Between the inner and outer windings of a transformer coil runs a cooling duct, 10 mm wide all the way round. At each of the coil's four corners its walls are arcs about one centre, with radii of 23 and 33. The outer wall is only 1 mm of aramid paper, and the outer winding's wire is pulled tight round it, hardest at the corners. Something has to keep the duct open there over the coil's full 356 mm while most of the corner stays free for air. It sits between windings at up to 165 °C and is varnished in place. With four to a coil and three coils to a transformer, that makes 3,600 a year.

The wire's tension presses inward at the corners, and paper alone would sag into the duct. A full-height stick at the middle of each corner props it.

I make it 10 thick to fill the duct, with a hollow face of 23 radius on the inner winding and a crowned face of 33 radius under the paper. A flat-faced stick would bear on its edges and could cut the paper. It is 9 wide. The duct's arc is about 28 × π/2 = 44 mm long at its middle, so some 35 stays open.

The section is the same from end to end, so it is pultruded from heat-resistant glass polyester and sawn to 356. The fibres run lengthwise, it doesn't conduct, and 3,600 a year use well over a kilometre of profile.

The part in build123d (millimetres):

```python
"""Corner stick. Holds the main duct open where the wire's tension bears on the barrier."""

from build123d import *

LEG_W = 85
STACK = 138
WINDING_H, COLLAR_H = 332, 12
COIL_H = WINDING_H + 2 * COLLAR_H
DUCT = 10
TUBE_T = 2
WEDGE_T = 3
TUBE_PLAY, TUBE_CORNER = 2, 3
SECONDARY_BUILD = 18
TUBE_IN = (LEG_W / 2 + TUBE_PLAY, STACK / 2 + WEDGE_T)
COIL_FLAT = TUBE_IN[0] - TUBE_CORNER
TUBE_OUT = (TUBE_IN[0] + TUBE_T, TUBE_IN[1] + TUBE_T)
SECONDARY_IN = (TUBE_OUT[0], TUBE_OUT[1] + DUCT)
SECONDARY_OUT = (SECONDARY_IN[0] + SECONDARY_BUILD, SECONDARY_IN[1] + SECONDARY_BUILD + DUCT)
BARRIER_IN = (SECONDARY_OUT[0] + DUCT, SECONDARY_OUT[1] + DUCT)
STICK_W = 9
CORNER_TURN = 45


def coil_ring(inner, outer):
    """Plan of the room between two contours of the coil."""
    with BuildSketch() as plan:
        RectangleRounded(2 * outer[0], 2 * outer[1], outer[0] - COIL_FLAT)
        RectangleRounded(2 * inner[0], 2 * inner[1], inner[0] - COIL_FLAT, mode=Mode.SUBTRACT)
    return plan.sketch


def corner_section(inner, outer):
    """Section of a stick that fills the duct between two contours at their rear right corner."""
    radius = inner[0] - COIL_FLAT
    with BuildSketch() as section:
        add(coil_ring(inner, outer))
        with Locations(Pos(COIL_FLAT, inner[1] - radius) * Rot(0, 0, -CORNER_TURN) * Pos(0, radius + DUCT / 2)):
            Rectangle(STICK_W, 2 * DUCT, mode=Mode.INTERSECT)
    return section.sketch


plan = corner_section(SECONDARY_OUT, BARRIER_IN)
height = COIL_H

with BuildPart() as part:
    extrude(plan, height)

result = part.part
```
